Twelve arc magnets circle the stator of a tiny outrunner motor, and they need a ring behind them that closes their magnetic circuit and holds them against spin of up to 130,000 rpm. Each magnet is 0.35 mm thick, 2.3 mm high and 24 degrees wide, weighs 0.011 g, and has an outer radius of 3.98 mm; together they drive about 1 T through the air gap. Measured downward from the rim of the rotor's cap, the cap's 8.02 mm spigot reaches 0.6 mm, the magnets lie from 0.6 to 2.9 mm, and fixed nuts stand in the way from 4.1 mm, and the tips of their screws, which reach out to a radius of 4.0 mm, from 3.9 mm. The rotor must stay light, and the craft flies indoors. Yearly need: 240,000.

The ring has to carry flux, so it is mild steel; the free-cutting grade 11SMnPb30 is turned from tube, bored and finished in one chucking, and nickel plated against rust.

The bore is 8.0 mm: 0.04 mm of glue room on the magnets and a 0.02 mm press on the spigot.

The wall is 0.35 mm. Half of each pole's flux passes along it. Over the magnets' height alone that would be 1 T × 0.8 mm / 0.35 mm = 2.3 T, beyond what steel carries. The ring is therefore 3.6 mm long, 0.7 past the magnets, and if the flux spreads over the full length it falls to about 1.5 T. The end still clears the nuts by 0.5 mm, and the height of the screws' tips by 0.3 mm.

At 130,000 rpm the ring's own mass gives 25 MPa of hoop stress and the magnets add 12, which is small for this steel. Spin presses the magnets outward against the ring, so it does not load the glue.

The model, in CadQuery:

```python
"""Flux ring. z = 0 is its lower, open end; the cap's rim rests on its upper end, at z = 3.6."""

import cadquery as cq

BELL_D, BELL_BORE, BELL_FOOT, BELL_TOP = 8.7, 8, 4.2, 7.8

result = (
    cq.Workplane("XY")
    .circle(BELL_D / 2)
    .circle(BELL_BORE / 2)
    .extrude(BELL_TOP - BELL_FOOT)
)
```
